This part carries a NEMA 23 motor, shaft down, above a ball screw inside a narrow upright housing. All sizes run from the screw's axis, with which the shaft must line up. The motor is 57 mm square and weighs 1.1 kg; it has a 38.1 mm pilot 1.6 mm high, holes on a 47.14 mm square and up to 1.2 N m of torque. Its 8 mm shaft reaches down into a coupling 20 mm across, which should come out upward once the motor is off. The housing's back wall is 30 mm behind the axis and has two 6 mm pins at 15 mm to each side and M4 clearance holes at 6 mm, on one level. Ribs on the side walls are 68 mm apart, and a cover closes the front at 29 mm. Two go into each machine, 240 a year.

The loads are small: 1.1 kg at 30 mm is 0.3 N m, plus the motor's 1.2 N m. Alignment decides the shape, so this is a flat shelf milled from 6061-T6 plate, with its back holes drilled standing up.

A recess of 38.2 mm, 2 mm deep, centres the pilot. Two 6.02 mm reamed holes in the back edge fit the housing's pins, so the shaft's position doesn't depend on screw clearance. Two M4 screws pull the edge against the wall.

The shelf is 10 mm thick, which leaves 2 mm above and below the 6 mm pin holes and lets the four motor screws thread straight into it. At 66 mm wide it has 1 mm to each rib. It reaches 28.5 mm forward, flush with the motor and 0.5 mm short of the cover.

The 24 mm middle hole clears the shaft and passes the 20 mm coupling.

CAD program (CadQuery, mm):

```python
"""Z motor seat."""

import cadquery as cq

THREAD = 4
PITCH = 0.7
TAP_DRILL = 3.3
LEAD_IN = 0.5
PIN_D = 6
PIN_SLIP = 6.02
PIN_DEPTH = 7
REAM_STOCK = 0.2
MOTOR = 57
MOTOR_HOLES = 2 * 23.57
PILOT_BORE = 38.2
MODULE_WALL = 62
SCREW_Y = 32
SEAT_T = 10
BULKHEAD_HALF = 33
BULKHEAD_SCREW = 6
BULKHEAD_PIN = 15

back = MODULE_WALL - SCREW_Y
top_plane = cq.Workplane("XY", origin=(0, 0, SEAT_T))
back_plane = cq.Workplane("ZX", origin=(0, back, SEAT_T / 2))
screws = [(0, -BULKHEAD_SCREW), (0, BULKHEAD_SCREW)]
pins = [(0, -BULKHEAD_PIN), (0, BULKHEAD_PIN)]

seat = (
    cq.Workplane("XY", origin=(0, -MOTOR / 2, 0))
    .box(2 * BULKHEAD_HALF, back + MOTOR / 2, SEAT_T, centered=(True, False, False))
    .edges("|Z")
    .fillet(2)
)

# NEMA 23 face
seat = (
    seat.copyWorkplane(top_plane)
    .pushPoints([(0, 0)])
    .hole(PILOT_BORE, 2)
    .faces(">Z")
    .edges(cq.selectors.RadiusNthSelector(-1))
    .chamfer(LEAD_IN)
)
seat = (
    seat.copyWorkplane(top_plane)
    .pushPoints([(0, 0)])
    .hole(24)
    .rarray(MOTOR_HOLES, MOTOR_HOLES, 2, 2)
    .hole(THREAD)
)

# Tapped holes, and blind reamed holes in which a dowel slides
seat = (
    seat.copyWorkplane(back_plane)
    .pushPoints(screws)
    .hole(THREAD, 11)
    .pushPoints(screws)
    .hole(TAP_DRILL, 11 + 2 * PITCH)
    .pushPoints(pins)
    .cskHole(PIN_SLIP, PIN_SLIP + 2 * LEAD_IN, 90, PIN_DEPTH)
    .pushPoints(pins)
    .hole(PIN_D - REAM_STOCK, PIN_DEPTH + 1)
)

result = seat
```
